Four LR44 button cells lie in a row in a toy's plastic battery box, and one of these contacts stands at each end. Measure from the box's floor.

1. The cells are 11.6 mm across, with their axis 5.9 mm above the floor. Over the contact the lid leaves at least 10.5 mm of height.
2. A plastic rib backs the contact, 5 mm wide and 6.5 mm high.
3. The floor is 1.3 mm thick. A slot of 3.8 x 0.8 mm goes through it at the foot of the rib.
4. At one end the contact touches the plus face. At the other it carries a coil spring, 5 mm across, soldered on.
5. A thin stranded wire is soldered on behind the floor.
6. Current reaches 0.15 A with both motors stalled.
7. The contact must stay put while a child changes cells, and it must not corrode where it touches them.

Quantity: 400,000 a year, both ends alike.

Both ends need a flat face and a solder point, so a single flat blank does for both. I stamp it from 0.3 mm brass, which solders well and folds without cracking, and plate it with nickel for the touching face.

The plate is 8 mm wide and 9.5 mm high. It covers the cell's middle and gives the 5 mm spring a seat, and it stays at least 1 mm under the lid. Its top corners are rounded to 2 mm.

A tail 3.6 mm wide drops through the slot, and the plate's shoulders stop on the floor. Behind the floor the tail is folded over, 1.35 mm below the shoulders, so the plastic is held between shoulders and fold. That holds the contact without a rivet or glue.

A 1 mm hole near the tail's end takes the wire. Even beside it there is 2.6 x 0.3 mm of brass, ample for 0.15 A.

The model, in FreeCAD:

```python
"""Cell contact. As fitted: its tail is folded over behind the cell box's floor"""

import math
import FreeCAD as App
import Part
from FreeCAD import Vector

PLAY = 0.1  # the tail's bend begins this far inside the slot
SEAT = 1.3  # thickness of the box's floor
CONTACT_T, CONTACT_WIDE, CONTACT_LONG, TAIL_WIDE, TAIL_LONG, TAIL_HOLE = 0.3, 8, 9.5, 3.6, 5.4, 1
CONTACT_R, TAIL_R, TAIL_HOLE_Y = 2, 0.8, 1.3 - TAIL_LONG
FOLD_AT = SEAT - PLAY
FOLD_R = CONTACT_T / 2
FOLD_LEG = TAIL_LONG - FOLD_AT - (FOLD_R + CONTACT_T / 2) * math.pi / 2
EPS = 0.001

centre = CONTACT_T + FOLD_R
top = centre + FOLD_LEG


def side(y, z):
    """A point on the tail's side, where its profile is drawn."""
    return Vector(-TAIL_WIDE / 2, y, z)


def bend(r):
    """The quarter arc of the fold, from the flat to the leg."""
    mid = r * math.sqrt(0.5)
    return Part.Arc(
        side(-FOLD_AT, centre - r),
        side(-FOLD_AT - mid, centre - mid),
        side(-FOLD_AT - r, centre),
    ).toShape()


# plate, with its shoulder on y = 0
plate = Part.makeBox(CONTACT_WIDE, CONTACT_LONG, CONTACT_T, Vector(-CONTACT_WIDE / 2, 0, 0))
corners = [
    e for e in plate.Edges
    if e.CenterOfMass.y > CONTACT_LONG - EPS and abs(e.CenterOfMass.x) > CONTACT_WIDE / 2 - EPS
]
plate = plate.makeFillet(CONTACT_R, corners)

# tail: flat, fold and leg in one profile
outer_y = -FOLD_AT - centre
inner_y = -FOLD_AT - FOLD_R
profile = Part.Wire([
    Part.makeLine(side(0, 0), side(-FOLD_AT, 0)),
    bend(centre),
    Part.makeLine(side(outer_y, centre), side(outer_y, top)),
    Part.makeLine(side(outer_y, top), side(inner_y, top)),
    Part.makeLine(side(inner_y, top), side(inner_y, centre)),
    bend(FOLD_R),
    Part.makeLine(side(-FOLD_AT, CONTACT_T), side(0, CONTACT_T)),
    Part.makeLine(side(0, CONTACT_T), side(0, 0)),
])
tail = Part.Face(profile).extrude(Vector(TAIL_WIDE, 0, 0))
corners = [
    e for e in tail.Edges
    if e.CenterOfMass.z > top - EPS and abs(e.CenterOfMass.x) > TAIL_WIDE / 2 - EPS
]
tail = tail.makeFillet(TAIL_R, corners)
hole = Part.makeCylinder(
    TAIL_HOLE / 2,
    2 * CONTACT_T,
    Vector(0, -FOLD_AT, top - TAIL_LONG - TAIL_HOLE_Y),
    Vector(0, -1, 0),
)
tail = tail.cut(hole)

result = plate.fuse(tail).removeSplitter()
Part.show(result)
```
